Body of a robot's right hand, 100 a year, indoors. Datum: wrist roll axis on the centre line; palm +x, thumb −y, fingers −z.

- Wrist flange: 44 round with four flats, 38 across, z −60 to −68. M3 threads at z −64: y ±4.5 in its +x flat, x 5.5 in both edges.
- Fingers: y ±11, ±33, on one 3 mm pin at x 0, z −165; 12 mm free inside each. 2 mm link pins at x 5.2, z −160.3.
- Four 150 N actuators rest at x −6, screwed at z −103.5; a circuit board likewise, y ±22, z −96.
- Thumb gearmotor, 10 mm square, axis x 16, y −27, centred at z −76. The thumb swings below it, y under −12, to z −139.
- Touch pad 10 × 16, 3 thick, at y 8, z −124.
- Back cover: seam x 1; screws y ±22, z −146.

Load: 74 N at x 25, z −150.

Pockets, lugs and wire holes point in six directions, and only 100 are needed a year. So I print it in PA12 powder, in one piece and without a tool.

It is a shell with a 2 mm wall and three solid zones where forces enter: at the wrist flange, under the actuator screws, and behind the knuckles. The corner on the thumb's side is cut away for its swing.

Each finger hinges on two lugs, 3.2 mm thick. They take the actuator's push and a quarter of the load: (150 + 18.5) / (2 × 3.2 × 3) = 8.8 MPa on the pin, which nylon bears. The pin holes are reamed to 3.03 in the outer fingers' lugs, where the pin is bonded, and are 3.2 between them.

A 3 mm hole through the knuckle block leads each finger's wires. The gearmotor's pocket has only 0.05 mm of room a side, so it may need fitting by hand. So may the wrist flange's, which has as little across y.

The touch pad's pocket slopes with the skin, which rises there from about x 20.1 to 23. A flat floor at x 17 would put the pad's face at x 20: the pad would be sunk by up to 3 mm, and a flat or straight object couldn't press it. So the floor runs from x 17.6 at z −132 to x 20.4 at z −116, with 2 mm of nylon behind it, and the pad stands 0.3 to 0.6 mm proud. The pocket's walls are square to its floor, so that the tilted pad keeps its 0.1 mm of room a side.

The part in FreeCAD (millimetres):

```python
"""Right palm. It is drawn as the left one, with the palm toward -x, and mirrored at the end; so x has the other sign until then."""

import math
import FreeCAD as App
import Part
from FreeCAD import Vector

BOND = 0.03
EASY = 0.2
SCREW_CLEAR, SCREW_SINK = 3.4, 6.1  # M3
TAPPING_PILOT = 1.7  # ISO 7049, size 2.2
TOP = App.Placement()  # sketch in x, y; levels are z
SIDE = App.Placement(Vector(), App.Rotation(Vector(1, 1, 1), 120))  # sketch in y, z; levels are x
FRONT = App.Placement(Vector(), App.Rotation(Vector(1, 0, 0), 90))  # sketch in x, z; levels are -y
FAR = 600


def sin(a):
    return math.sin(math.radians(a))


def cos(a):
    return math.cos(math.radians(a))


def polar(r, a, at=(0, 0)):
    return (at[0] + r * cos(a), at[1] + r * sin(a))


def both(points):
    """The points and their mirror images in the second axis."""
    return [*points, *[(-p[0], *p[1:]) for p in reversed(points) if p[0]]]


def belt(*wheels):
    """The face inside a belt laid anticlockwise round wheels (u, v, r); a negative r is a hollow, and 0 a sharp corner."""
    spans = []
    for (u, v, r), (p, q, s) in zip(wheels, wheels[1:] + wheels[:1]):
        out = math.degrees(math.atan2(q - v, p - u) - math.acos((r - s) / math.hypot(p - u, q - v)))
        spans.append((polar(r, out, (u, v)), polar(s, out, (p, q)), out))
    edges = []
    for (u, v, r), (_, start, a), (end, onward, b) in zip(wheels, spans[-1:] + spans[:-1], spans):
        if r:
            sweep = (b - a) % 360 if r > 0 else -((a - b) % 360)
            middle = polar(r, a + sweep / 2, (u, v))
            edges.append(Part.Arc(Vector(*start), Vector(*middle), Vector(*end)).toShape())
        if math.dist(end, onward) > 1e-6:
            edges.append(Part.LineSegment(Vector(*end), Vector(*onward)).toShape())
    return Part.Face(Part.Wire(edges))


def outline(*points, r=0):
    """The face inside a polygon; its corners are rounded by r, or by a point's third number."""
    if sum(a[0] * b[1] - a[1] * b[0] for a, b in zip(points, points[1:] + points[:1])) < 0:
        points = points[::-1]
    wheels = []
    for a, b, c in zip(points[-1:] + points[:-1], points, points[1:] + points[:1]):
        corner = Vector(*b[:2])
        before, after = (Vector(*a[:2]) - corner).normalize(), (Vector(*c[:2]) - corner).normalize()
        radius, turn = b[2] if len(b) > 2 else r, after.cross(before).z
        centre = corner + (before + after) * (radius / abs(turn) if radius else 0)
        wheels.append((centre.x, centre.y, math.copysign(radius, turn)))
    return belt(*wheels)


def box(u0, u1, v0, v1, r=0):
    return outline((u0, v0), (u1, v0), (u1, v1), (u0, v1), r=r)


def disc(diameter, at=(0, 0)):
    return Part.Face(Part.Wire(Part.Circle(Vector(*at), Vector(0, 0, 1), diameter / 2).toShape()))


def slot(a, b, width):
    return belt((*a, width / 2), (*b, width / 2))


def prism(plane, face, start=-FAR, end=FAR):
    """Extrudes a sketch between two levels."""
    solid = face.translated(Vector(0, 0, start)).extrude(Vector(0, 0, end - start))
    return solid.transformed(plane.toMatrix())


def holes(plane, diameter, places, start=-FAR, end=FAR):
    return [prism(plane, disc(diameter, p), start, end) for p in places]


def counterbored(plane, places, under, head, top):
    """Screw holes that begin at the level under, with the head's seat at head, open as far as top."""
    return holes(plane, SCREW_CLEAR, places, under, head) + holes(plane, SCREW_SINK, places, head, top)


def eased(points, ease, level=0):
    """A closed outline whose corners are blended over the share ease of their sides."""
    spots, edges = [Vector(u, v, level) for u, v in points], []
    for k, b in enumerate(spots):
        a, c, here, there = spots[k - 1], spots[(k + 1) % len(spots)], ease[k], ease[(k + 1) % len(spots)]
        if here:
            curve = Part.BezierCurve()
            curve.setPoles([b + (a - b) * here, b, b + (c - b) * here])
            edges.append(curve.toShape())
        if here + there < 0.999:
            edges.append(Part.LineSegment(b + (c - b) * here, c + (b - c) * there).toShape())
    return Part.Wire(edges)


def even(rows, count):
    """Rows at even steps, on curves that pass through the given ones and never overshoot them."""
    steps = [math.hypot(b[0] - a[0], max(abs(v - u) for u, v in zip(a[1:], b[1:]))) for a, b in zip(rows, rows[1:])]
    rates = [[(v - u) / h for u, v in zip(a, b)] for a, b, h in zip(rows, rows[1:], steps)]
    slopes = [rates[0], *([2 * p * q / (p + q) if p * q > 0 else 0 for p, q in zip(a, b)] for a, b in zip(rates, rates[1:])), rates[-1]]
    out = []
    for i in range(count):
        s, k = i * sum(steps) / (count - 1), 0
        while k < len(steps) - 1 and s > steps[k]:
            s, k = s - steps[k], k + 1
        t, h = s / steps[k], steps[k]
        out.append([(1 + 2 * t) * (1 - t) ** 2 * a + t * (1 - t) ** 2 * h * p + t * t * (3 - 2 * t) * b + t * t * (t - 1) * h * q
                    for a, b, p, q in zip(rows[k], rows[k + 1], slopes[k], slopes[k + 1])])
    return out


def inset(points, widths):
    """An anticlockwise polygon with each side moved in by its width."""
    ways = [(Vector(*b) - Vector(*a)).normalize() for a, b in zip(points, points[1:] + points[:1])]
    moved = [Vector(*p) + (ways[k] * widths[k - 1] - ways[k - 1] * widths[k]) * (1 / ways[k - 1].cross(ways[k]).z) for k, p in enumerate(points)]
    return [(p.x, p.y) for p in moved]


def hull(rows, half, ease, wall=0, count=10, plane=TOP):
    """A symmetric loft. Each row is a level and the sizes from which half() gives the corners of one side, front to back.
    With wall it is the room inside, which runs past each end."""
    rows = even(rows, count)
    ease = [f for _, f in both([(p[0], f) for p, f in zip(half(*rows[0][1:]), ease)])]
    rings = [(row[0], both(half(*row[1:]))) for row in rows]
    sections = []
    for k, (level, points) in enumerate(rings):
        if wall:
            (low, under), (high, over) = rings[max(k - 1, 0)], rings[min(k + 1, count - 1)]
            slopes = []
            for i in range(len(points)):
                j = (i + 1) % len(points)
                shift = (Vector(*over[i]) + Vector(*over[j]) - Vector(*under[i]) - Vector(*under[j])) * 0.5
                slopes.append(shift.cross((Vector(*points[j]) - Vector(*points[i])).normalize()).z / (high - low))
            rise = wall * slopes[0] / math.hypot(1, slopes[0])
            if k in (0, count - 1) and abs(slopes[0]) < 1.5:
                rise = -0.5 if k == 0 else 0.5
            level, points = level + rise, inset(points, [wall * math.hypot(1, s) - s * rise for s in slopes])
        sections.append(eased(points, ease, level).transformed(plane.toMatrix()))
    return Part.makeLoft(sections, True, False, False, 8)


def only_largest(part):
    """Drops the crumbs that trimming leaves beside a shell."""
    return max(part.Solids, key=lambda solid: solid.Volume)


SENSOR_UNDER, FLANGE_UNDER, FLANGE_FLAT = -60, -68, -19
KNUCKLE_Z, FINGER_Y = -165, (-33, -11, 11, 33)
FINGER_GAP = 6
FINGER_RANGE, LEVER = 85, 7  # the levers stand evenly about the middle of the range
LEVER_AT = polar(LEVER, FINGER_RANGE / 2)
LINK_ROOT = (-LEVER_AT[0], LEVER_AT[1])
ACTUATOR_X, ACTUATOR_NOSE, ACTUATOR_LENGTH = 6, 17, 40  # from the knuckle
ACTUATOR_TAIL = ACTUATOR_NOSE + ACTUATOR_LENGTH + 4.5  # its screw
THUMB_AXIS = (-16, -27)
SWING_MOTOR_Z = -76
HAND_BOARD_Z = -85
HAND_BOARD_SCREWS = both([(22, -11)])
CUFF_Z = (SENSOR_UNDER + FLANGE_UNDER) / 2
CUFF_SCREWS, EDGE_SCREWS = both([(4.5, CUFF_Z)]), [(-5.5, CUFF_Z)]  # through the palm's face, and through each of its edges
PALM_PAD = (-19, 8, -124)  # middle of the floor of the palm's tactile pad
HAND_SEAM = -1
HAND_SCREWS = both([(22, -146)])
ACROSS = App.Placement(Vector(), App.Rotation(Vector(0, 0, 1), 90))
HAND_SHELL = [(-160, 14, 11, 46), (-148, 20, 16, 48), (-115, 27, 23, 49), (-80, 29, 26, 43), (-62, 29, 27, 34), (-47, 28, 27, 29)]


def hand_hull(wall=0):
    return hull(HAND_SHELL, lambda back, palm, half: [(0, -back - 1.5), (half - 3, 4 - back), (half + 1, 0), (half - 2, palm - 1), (0, palm + 0.5)], (0.5, 0.45, 0.5, 0.45, 0.5), wall, 10, ACROSS)


def flange_outline(grow=0):
    return disc(44 + 2 * grow).common(box(FLANGE_FLAT, -FLANGE_FLAT, FLANGE_FLAT - grow / 3, grow / 3 - FLANGE_FLAT)).Faces[0]


def make_palm():
    (x, y), (pad_x, pad_y, pad_z) = THUMB_AXIS, PALM_PAD
    bar, block = (HAND_BOARD_Z - 22, HAND_BOARD_Z - 8), (KNUCKLE_Z + 11, KNUCKLE_Z + 26)
    floor = App.Placement(Vector(pad_x, pad_y, pad_z), App.Rotation(Vector(0, 1, 0), Vector(), Vector(-16, 0, -2.8), "ZXY"))  # looks outward, and slopes with the skin: 2.8 in 16
    lug = belt((0, KNUCKLE_Z, 4), (1, KNUCKLE_Z + 13, 0), (-9, KNUCKLE_Z + 13, 0), (LINK_ROOT[0], KNUCKLE_Z + LINK_ROOT[1], 3))
    ribs = [prism(TOP, box(-40, 0, -60, 60), *span) for span in (block, bar, (SWING_MOTOR_Z - 5, SENSOR_UNDER - 0.3))]

    room = hand_hull(2)
    for solid in [*ribs, prism(floor, box(-7, 7, -10, 10), -2, 20)]:
        room = room.cut(solid)
    part = hand_hull().cut(room)
    part = part.common(prism(FRONT, box(-40, HAND_SEAM, block[0], -47.5)))

    pads = [prism(SIDE, box(-43, 43, *block), HAND_SEAM, 0),
            prism(SIDE, box(-41, 41, *bar), HAND_SEAM, ACTUATOR_X)]
    for at in FINGER_Y:
        for s in (1, -1):
            pads.append(prism(FRONT, lug, -at - s * 2.5, -at - s * (FINGER_GAP - 0.3)))
    part = part.fuse(pads).removeSplitter()

    pockets = holes(SIDE, TAPPING_PILOT, HAND_SCREWS, -8, 0)
    pockets += holes(SIDE, TAPPING_PILOT, [(at, KNUCKLE_Z + ACTUATOR_TAIL) for at in FINGER_Y] + [(u, v + HAND_BOARD_Z) for u, v in HAND_BOARD_SCREWS], -0.5, ACTUATOR_X)
    pockets += holes(FRONT, 3 + BOND, [(0, KNUCKLE_Z)])
    pockets += holes(FRONT, 3 + EASY, [(0, KNUCKLE_Z)], -22, 22)
    pockets += holes(FRONT, 2 + EASY, [(LINK_ROOT[0], KNUCKLE_Z + LINK_ROOT[1])])
    pockets.append(prism(TOP, outline((-40, -60), (-0.5, -60), (-0.5, y + 15.5, 12), (-40, y + 15.5)), SWING_MOTOR_Z - 5.05, block[1]))
    pockets.append(prism(TOP, outline((x - 5.05, y - 5.05, 5), (0, y - 5.05), (0, y + 28.5), (x - 5.05, y + 28.5)), SWING_MOTOR_Z - 5.05, SWING_MOTOR_Z + 5.05))
    pockets.append(prism(TOP, flange_outline(0.15), FLANGE_UNDER, SENSOR_UNDER))
    pockets += counterbored(SIDE, CUFF_SCREWS, FLANGE_FLAT, FLANGE_FLAT - 4, -FAR)
    for s in (1, -1):
        pockets += counterbored(FRONT, EDGE_SCREWS, s * FLANGE_FLAT, s * (FLANGE_FLAT - 4), -s * FAR)
    pockets += holes(TOP, 14, [(0, 0)], SWING_MOTOR_Z - 6, FLANGE_UNDER)
    pockets.append(prism(floor, tactile_outline(grow=0.1), 0, FAR))
    pockets.append(prism(SIDE, slot((pad_y, pad_z + 8), (pad_y, pad_z + 13), 3), -FAR, 0))
    pockets += holes(TOP, 3, [(-6.5, at) for at in FINGER_Y], *block)
    for pocket in pockets:
        part = part.cut(pocket)
    return only_largest(part)


def tactile_outline(u=0, v=0, grow=0):
    return box(u - 5 - grow, u + 5 + grow, v - 8 - grow, v + 8 + grow, 3)


result = make_palm().mirror(Vector(0, 0, 0), Vector(1, 0, 0))
Part.show(result)
```
